The outer end of a 25 mm gearbox for a robot wheel. It carries the output bearing, steadies two gear pins and is the face by which the drive is mounted. From the sleeve's end on the axis, z outward:

- Sleeve: 25 outside, 23.8 bore.
- Bronze bush: 6.02 across, z = 0.5 to 6.5, with a flange 8 across and 1 thick at the inner end.
- Output gear, 8.96 across, ends at z = 0.1.
- Pins 1.98 across at (6.24, 0) and (4.19, 5.89), ending at z = 3.3. Round them a gear 5.12 across and a spacer 3 across can float out to z = 0.5.
- Bracket: lies at z = 3.5, 2 thick, 8.3 bore, M2.5 × 6 screws at (0, ±8.5).
- M2 countersunk tie screws at ±(4.87, −6.96), which must not touch the bracket.

A drop puts 120 N on the tyre at z = 16.3. We need 4,000 a year.

At 120 N the bush's outer end takes 120 × 15.8 / 6 = 316 N, so the seat has to support it over its length. I carry the seat out through a boss 8 mm across and 3 mm high, which also centres the bracket in its 8.3 mm bore.

The plate is turned from brass and nickel-plated. The 23.75 mm spigot and the 6 mm H7 seat are turned in one holding, so the output runs true to the sleeve. The flange sinks flush into an 8.3 mm recess.

A 10.6 mm pocket clears the output gear; pockets of 5.8 and 4.5 mm clear the parts on the pins. All end at z = 0.5. The pin holes are 2 mm with 0.3 mm countersinks, which find the pins when the box is closed by hand.

The bracket's screws get M2.5 threads through the plate. Countersinks 4.7 mm across drop the tie screws' heads 0.1 mm below its face.

The model, in build123d:

```python
"""Front plate. Origin: the shoulder that lies on the sleeve. The pins find their countersinks, and so place it, before the output wheel meets its pinion."""

from math import acos, cos, degrees, radians, sin
from build123d import *

M2_CLEAR = 2.2
M25 = 2.5
BOX_D = 25
FRONT_T = 3.5
SEAM = 0.1
SPIGOT_D = 23.75
SPIGOT_H = 0.8
POCKET_D, PIN_POCKET_DS, POCKET_DEPTH = 10.6, (5.8, 4.5), 1.3  # in the front plate, round the output wheel and each pin
BOSS_D, BOSS_H = 8, 3  # pilot for the bracket
SCREW_PCD, TIE_ANGLE = 17, 125  # face of a 25 mm gearmotor and of a 310 motor
SINK_D = 4.7
LEAD_IN = 0.3
EDGE = 0.1
PIN_HOLE = 2
BUSH_SEAT = 6
FLANGE_T = 1
FLANGE_ROOM = 8.3
CENTRES = 6.24
OUTER_PIN_R = 7.23  # from the axis; the gears on this pin clear those on the axis, and the sleeve, by 0.2
UP = (Align.CENTER, Align.CENTER, Align.MIN)


def polar(radius, angle):
    return radius * cos(radians(angle)), radius * sin(radians(angle))


PINS = [(CENTRES, 0), polar(OUTER_PIN_R, degrees(acos(OUTER_PIN_R / 2 / CENTRES)))]  # CENTRES apart
FACE_SCREWS = [(0, way * SCREW_PCD / 2) for way in (-1, 1)]
TIE_SCREWS = [polar(way * SCREW_PCD / 2, TIE_ANGLE) for way in (-1, 1)]


def half_section(points):
    """The (radius, z) outline of a round piece, as a sketch to revolve about Z."""
    with BuildSketch(Plane.XZ) as sketch:
        with BuildLine():
            Polyline(*points, close=True)
        make_face()
    return sketch.sketch


r, spigot, bore, boss = BOX_D / 2, SPIGOT_D / 2, BUSH_SEAT / 2, BOSS_D / 2
floor, top = POCKET_DEPTH - SPIGOT_H, FRONT_T + BOSS_H
seat = floor + FLANGE_T
with BuildPart() as plate:
    revolve(half_section([(bore + LEAD_IN, seat), (FLANGE_ROOM / 2, seat), (FLANGE_ROOM / 2, floor), (POCKET_D / 2, floor), (POCKET_D / 2, -SPIGOT_H),
                          (spigot - LEAD_IN, -SPIGOT_H), (spigot, LEAD_IN - SPIGOT_H), (spigot, 0), (r - SEAM, 0), (r, SEAM), (r, FRONT_T - SEAM), (r - SEAM, FRONT_T),
                          (boss, FRONT_T), (boss, top - LEAD_IN), (boss - LEAD_IN, top), (bore, top), (bore, seat + LEAD_IN)]), Axis.Z)
    with Locations((0, 0, FRONT_T)):
        with Locations(*FACE_SCREWS):
            CounterSinkHole(M25 / 2, M25 / 2 + EDGE, counter_sink_angle=90)
        with Locations(*TIE_SCREWS):
            CounterSinkHole(M2_CLEAR / 2, SINK_D / 2, counter_sink_angle=90)
    for pin, pocket_d in zip(PINS, PIN_POCKET_DS):
        with Locations(Location((*pin, floor), (180, 0, 0))):
            Cylinder(pocket_d / 2, POCKET_DEPTH, align=UP, mode=Mode.SUBTRACT)
            CounterSinkHole(PIN_HOLE / 2, PIN_HOLE / 2 + LEAD_IN, counter_sink_angle=90)

result = plate.part
```
